A prosthetic finger's drive sits in a two-part casing that also pivots in the palm. Design the part on the -x side. Datum: the knuckle axle's middle; x across, y to the palm, z to the fingertip (mm).

- Other part: meets it at x 0.
- Axle bush: 9.04 across, pressed in from x -4.75 to -7.5, then an 11 flange.
- Wheel and clutch: 14.5 across, to x -4.3.
- Worm along z at y -9.55, in 6 square bearing blocks between z -6.5 and 6.8; thrust 510 N.
- Motor: 12 × 40, back from z -8; in front of it a plate 13 wide, 1.5 thick.
- Palm frame: touches at y 2.5. Pivot sleeve: 5 across, along y at z -32, 2 deep, on a nut plate 9 × 9 × 3.
- Link, 1.2 thick at x 0, on a 1.5 pin at y 1.6, z 11.1.
- Finger's fork: inner face at x -8.3.
- Hooked load: 49 N toward z, 38 in front of the axle.
- Wet outside. 600 a year.

Splitting the casing at x 0 lets the whole drive be laid in from the side. The half is sintered in PA12, which forms its rounded outside and deep pockets together. A printed surface is too coarse for a worm mesh, so the parting face, the dowel holes and the seats of bush, blocks, motor plate, pivot and frame are cut afterwards.

The head is a drum of 14.6 mm radius, 8 mm wide on this side, which leaves 0.3 mm to the fork. Its centre is moved 2.6 mm toward the back, where the worm lies. The wheel runs in a 15.1 mm chamber, and the motor in a 12.4 mm bore with room for sealant.

Two 1.5 mm dowel holes line up the halves. Three cross screws close them, and their heads sink into this half. Sintered PA12 is porous, so paint seals the half against water, and the seam is bedded in silicone sealant.

The hooked load tips the stem about its pivot. A foot runs on 7.5 mm behind the pivot and bears on the frame.

The part in FreeCAD (millimetres):

```python
"""Knuckle left."""

import math
import FreeCAD as App
import Part
from FreeCAD import Vector

CENTRES = 9.55
MOTOR_D = 12
MOTOR_LENGTH = 40
MOTOR_FACE = -8
MOTOR_BED = 0.2
MOTOR_PLATE = (13, 6)
MOTOR_PLATE_T = 1.5
THRUST_SIDE = 6
THRUST_T = 2.25
SHIM_T = 0.3
THRUST_AT = -MOTOR_FACE - MOTOR_PLATE_T - THRUST_T
THRUST_END = THRUST_AT + SHIM_T + THRUST_T
BUSH_D, BUSH_AT, BUSH_FLANGE, BUSH_SEAT = 9, 4.75, 11, 7.5
CHAMBER_D, WORM_ROOM, POCKET_R = 15.1, 7.8, 0.75
DOWELS, DOWEL, DOWEL_DEPTH = [(-15.1, -2.5), (-0.5, -10.5)], (1.5, 4), 2.3  # between the halves of a housing
HEAD_R, HEAD_AT, HOUSING_HALF, HOUSING_EDGE = 14.6, (-2.6, 0.6), 8, 5.5
STEM_HALF, STEM_BACK, STEM_SEAT, STEM_END = 7.7, -17, 2.5, -35
HEAD_SCREW, BAND_HALF, BAND_END = (-15.1, 2), 1.5, -42  # the band on its back ends at that bearing
STEM_SCREWS = [(-0.5, -14.5), (-0.5, -23.3)]
PIVOT_Z, PIVOT_D, PIVOT_SINK, NUT_SIDE, NUT_T = -32, 5, 2, 9, 3  # splay pivot and its nut plate
NUT_Y = STEM_SEAT - PIVOT_SINK - NUT_T
FOOT_HALF, FOOT_BACK, FOOT_END = 6.5, -7, -39.5  # the stem's foot bears on the frame behind the pivot when the finger grips
ANCHOR = (11.2, 8)
LINK_T = 1.2
LINK_EYE = 2
LINK_PIN = 1.5
ANCHOR_HOLE = (LINK_PIN + 0.05, 4.1)


def polar(radius, angle):
    """A point in a digit's plane, at that angle from z toward the palm side."""
    return Vector(0, radius * math.sin(math.radians(angle)), radius * math.cos(math.radians(angle)))


def rod(d, start, end):
    way = end - start
    return Part.makeCylinder(d / 2, way.Length, start, way)


def rod_x(d, x0, x1, y=0, z=0):
    return rod(d, Vector(x0, y, z), Vector(x1, y, z))


def rod_y(d, y0, y1, x, z):
    return rod(d, Vector(x, y0, z), Vector(x, y1, z))


def rod_z(d, z0, z1, x=0, y=0):
    return rod(d, Vector(x, y, z0), Vector(x, y, z1))


def brick(x0, x1, y0, y1, z0, z1):
    return Part.makeBox(abs(x1 - x0), y1 - y0, z1 - z0, Vector(min(x0, x1), y0, z0))


def rounded_brick(half, y0, y1, z0, z1, r):
    """A brick across the middle, with its edges along x rounded."""
    block = brick(-half, half, y0, y1, z0, z1)
    return block.makeFillet(r, [e for e in block.Edges if e.BoundBox.XLength > half])


def prism_x(points, x0, x1):
    """A polygon of (y, z) points, extruded from x0 to x1."""
    corners = [Vector(x0, y, z) for y, z in points]
    return Part.Face(Part.makePolygon(corners + corners[:1])).extrude(Vector(x1 - x0, 0, 0))


def eased_bore(d, start, end, ease):
    """A cutter for a bore with a lead-in at its mouth."""
    way = (end - start).normalize()
    return rod(d, start, end).fuse(Part.makeCone(d / 2 + ease + 0.1, d / 2, ease + 0.1, start - way * 0.1, way))


def knuckle_stem():
    """A knuckle housing's stem: round over the motor, flat where it sits on the frame."""
    stem = brick(-STEM_HALF, STEM_HALF, STEM_BACK, STEM_SEAT, STEM_END, -0.5)
    back = [e for e in stem.Edges if e.BoundBox.ZLength > 1 and e.CenterOfMass.y < STEM_BACK + 0.01]
    stem = stem.makeFillet(STEM_HALF - 0.3, back)
    seat = [e for e in stem.Edges if e.BoundBox.ZLength > 1 and e.CenterOfMass.y > STEM_SEAT - 0.01]
    return stem.makeFillet(1, seat)


def knuckle_head():
    drum = rod_x(2 * HEAD_R, -HOUSING_HALF, HOUSING_HALF, *HEAD_AT)
    return drum.makeFillet(HOUSING_EDGE, [e for e in drum.Edges if isinstance(e.Curve, Part.Circle)])


def motor_plate_face(grow=0.0):
    half, reach = MOTOR_PLATE[0] / 2 + grow, MOTOR_PLATE[1] + grow
    r = 0.5
    mid = r - r * math.sqrt(0.5)
    return Part.Face(Part.Wire([
        Part.Arc(Vector(-half, 0, 0), Vector(0, -half, 0), Vector(half, 0, 0)).toShape(),
        Part.LineSegment(Vector(half, 0, 0), Vector(half, reach - r, 0)).toShape(),
        Part.Arc(Vector(half, reach - r, 0), Vector(half - mid, reach - mid, 0), Vector(half - r, reach, 0)).toShape(),
        Part.LineSegment(Vector(half - r, reach, 0), Vector(-half + r, reach, 0)).toShape(),
        Part.Arc(Vector(-half + r, reach, 0), Vector(-half + mid, reach - mid, 0), Vector(-half, reach - r, 0)).toShape(),
        Part.LineSegment(Vector(-half, reach - r, 0), Vector(-half, 0, 0)).toShape(),
    ]))


def thrust_pocket():
    """The seat of both thrust blocks, on a housing's parting face: toward the palm, and along."""
    half = THRUST_SIDE / 2 + 0.015
    return rounded_brick(half, -CENTRES - half, -CENTRES + half, MOTOR_FACE + 0.3, THRUST_END, POCKET_R + 0.01)


def worm_set_room():
    """What a housing leaves free for wheel, bushes, worm, thrust blocks, motor and dowels."""
    y, wide = -CENTRES, MOTOR_PLATE[0] / 2 + 0.15
    room = [rod_x(CHAMBER_D, -BUSH_AT, BUSH_AT), rod_x(BUSH_D, -12, 12), *(rod_x(BUSH_FLANGE + 0.2, side * BUSH_SEAT, side * 12) for side in (-1, 1))]
    room.append(rod_z(WORM_ROOM, -THRUST_AT, THRUST_AT + SHIM_T, 0, y))
    room.append(thrust_pocket())
    room.append(motor_plate_face(0.15).translated(Vector(0, y, MOTOR_FACE)).extrude(Vector(0, 0, MOTOR_PLATE_T + 0.2)))
    room.append(brick(-wide, wide, y - 1.8, y + 1.8, MOTOR_FACE + MOTOR_PLATE_T, MOTOR_FACE + MOTOR_PLATE_T + 1.7))
    room.append(rod_z(MOTOR_D + 2 * MOTOR_BED, MOTOR_FACE - MOTOR_LENGTH - 0.5, MOTOR_FACE, 0, y))
    return [*room, *(hole for at in DOWELS for hole in dowel_holes(*at))]


def dowel_holes(y, z):
    return [eased_bore(DOWEL[0], Vector(0, y, z), Vector(side * DOWEL_DEPTH, y, z), 0.2) for side in (-1, 1)]


def cross_screw(side, d, seat, y, z):
    """A tapping screw's way through two halves: its head sinks into the left one, and it bites in the right."""
    return [rod_x(1.9 * d + 0.2, -15, -seat, y, z), rod_x(d + 0.15, -seat, 0, y, z)] if side < 0 else [rod_x(0.8 * d, 0, seat + 1, y, z)]


def side_of(side):
    return brick(0, side * 30, -60, 60, -60, 90)


HEAD_SEAT, STEM_SCREW_SEAT = 4, 5  # under the screws' heads, from the middle


def nut_pocket():
    """For the splay pivot's nut plate. It is milled, as the stem's seat is, so the wall between them has its size."""
    reach = NUT_SIDE / 2 + 0.9
    return rounded_brick(NUT_SIDE / 2 + 0.2, NUT_Y - 0.1, NUT_Y + NUT_T, PIVOT_Z - reach, PIVOT_Z + reach, 1.01)


side = -1

anchor, band_end = polar(*ANCHOR), Vector(0, *HEAD_AT) + polar(25, BAND_END)
foot = brick(-FOOT_HALF, FOOT_HALF, FOOT_BACK, STEM_SEAT, FOOT_END, STEM_END)
housing = knuckle_head().fuse(knuckle_stem()).fuse(foot).removeSplitter()
housing = housing.common(side_of(side))
housing = housing.cut(worm_set_room())

# the coupling link's slot
slot_half = LINK_T / 2 + 0.2
slot_back = anchor.y - LINK_EYE - 0.3
slot = prism_x([(slot_back, 0), (7, 0), (14, -5), (20, 20), (slot_back, 20)], -slot_half, slot_half)
slot = slot.cut(rod_x(CHAMBER_D + 1.5, -5, 5))
housing = housing.cut(slot)
housing = housing.cut(rod_x(ANCHOR_HOLE[0], -ANCHOR_HOLE[1], ANCHOR_HOLE[1], anchor.y, anchor.z))

# the line beside the seam
line_x0, line_x1 = side * BAND_HALF, side * (BAND_HALF + 0.3)
line = rod_x(2 * (HEAD_R + 1), line_x0, line_x1, *HEAD_AT).cut(rod_x(2 * (HEAD_R - 0.2), -5, 5, *HEAD_AT))
line = line.common(prism_x([HEAD_AT, (-25, -1), (-25, 25), (band_end.y, band_end.z)], line_x0, line_x1))
housing = housing.cut(line)
line_end = brick(0, side * BAND_HALF, -0.3, 0, HEAD_R - 0.2, HEAD_R + 1)
line_end.Placement = App.Placement(Vector(0, *HEAD_AT), App.Rotation(Vector(1, 0, 0), -BAND_END)) * line_end.Placement
housing = housing.cut(line_end)

housing = housing.cut([*cross_screw(side, 1.6, HEAD_SEAT, *HEAD_SCREW), *(way for at in STEM_SCREWS for way in cross_screw(side, 2.2, STEM_SCREW_SEAT, *at))])
housing = housing.cut(nut_pocket())
housing = housing.cut([rod_y(3.2, -CENTRES, 0, 0, PIVOT_Z), rod_y(PIVOT_D, 0, 5, 0, PIVOT_Z)])

result = housing.removeSplitter()
Part.show(result)
```
